Someone will pull a servo's plug out by its lead, and the solder inside mustn't feel it. Please design the piece that holds the lead where it leaves the case.

Datum: outside of the end wall at x 0, the lead's centre line at z 0. The lead is three PVC-covered wires side by side, each 1.3 mm, 3.9 mm in all. The wall is 1.1 mm thick. Its notch runs from z −1.7 to +1.7 mm, 7.1 mm wide at the bottom and 6.7 mm at the top, open below until a flat lid closes it at z −1.7 mm. The piece slides in from below.

The case tilts into its tray lead first, so outside the wall stay within 5 mm of length and 1.6 mm above the centre line. Quantity: 50,000 a year.

Moulding it straight onto the lead does away with a clamp. Soft TPU bonds to the wires' PVC over the whole length, so a pull passes from the wires into the boot.

From there a flange inside the wall takes over. It is 8.0 mm wide, 4.1 mm high and 1.0 mm thick, and is set upward so that it overlaps the notch at the top and both sides but ends level with the lid.

The neck is 6.5 mm wide and fills the wall with 0.05 mm to spare. It is 3.8 mm high in a 3.4 mm notch, so the lid squeezes it by 0.4 mm. That closes the opening and stops rattle.

Outside, a nose 4.5 mm long narrows from 8.0 to 5.4 mm, which spreads the bend in the wires. It rises only 1.4 mm above the centre line, within the room for tilting. The lead lies in the mould's parting face.

CAD program (CadQuery, mm):

```python
"""Strain relief. Boot along +x, moulded onto the lead; its flange passes a pull to the end wall, whose outside is x = 0"""

import cadquery as cq

WALL = 1.1
Z_LOW_SEAM = 2.2
WIRE_D = 1.3
Z_LEAD, RELIEF_NECK_W, RELIEF_FLANGE, RELIEF_FLANGE_T, RELIEF_L = 3.9, 6.6, 0.7, 1.0, 4.5
RELIEF_NECK_H, RELIEF_GROOVE = 2 * (Z_LEAD - Z_LOW_SEAM), WALL + 0.05
RELIEF_NOSE_H, RELIEF_TIP = 2.8, (5.4, 2.6)  # low, so that the case tilts into its cut-out lead first
RELIEF_SQUEEZE = 0.4  # by the bottom cover


def ribbon(length):
    """A straight length of the lead about x = 0: three wires and the web between them."""
    section = (
        cq.Sketch()
        .push([(-WIRE_D, 0), (WIRE_D, 0)])
        .circle(WIRE_D / 2)
        .reset()
        .rect(2 * WIRE_D, WIRE_D / 2)
        .circle(WIRE_D / 2)
        .clean()
    )
    return cq.Workplane("YZ").placeSketch(section).extrude(length / 2, both=True)


def rounded(w, h, r):
    return cq.Sketch().rect(w, h).vertices().fillet(r).reset()


width = RELIEF_NECK_W + 2 * RELIEF_FLANGE
neck = (
    cq.Workplane("YZ", origin=(-RELIEF_GROOVE, 0, 0))
    .placeSketch(rounded(RELIEF_NECK_W - 0.1, RELIEF_NECK_H + RELIEF_SQUEEZE, 0.5))
    .extrude(RELIEF_GROOVE)
)
flange = (
    cq.Workplane("YZ", origin=(-RELIEF_GROOVE - RELIEF_FLANGE_T, 0, RELIEF_FLANGE / 2))
    .placeSketch(rounded(width, RELIEF_NECK_H + RELIEF_FLANGE, 0.5))
    .extrude(RELIEF_FLANGE_T)
)
nose = (
    cq.Workplane("YZ")
    .placeSketch(
        rounded(width, RELIEF_NOSE_H, 1),
        rounded(*RELIEF_TIP, 1).moved(cq.Location((0, 0, RELIEF_L))),
    )
    .loft()
)
boot = neck.union(flange).union(nose).cut(ribbon(3 * RELIEF_L))

result = boot
```
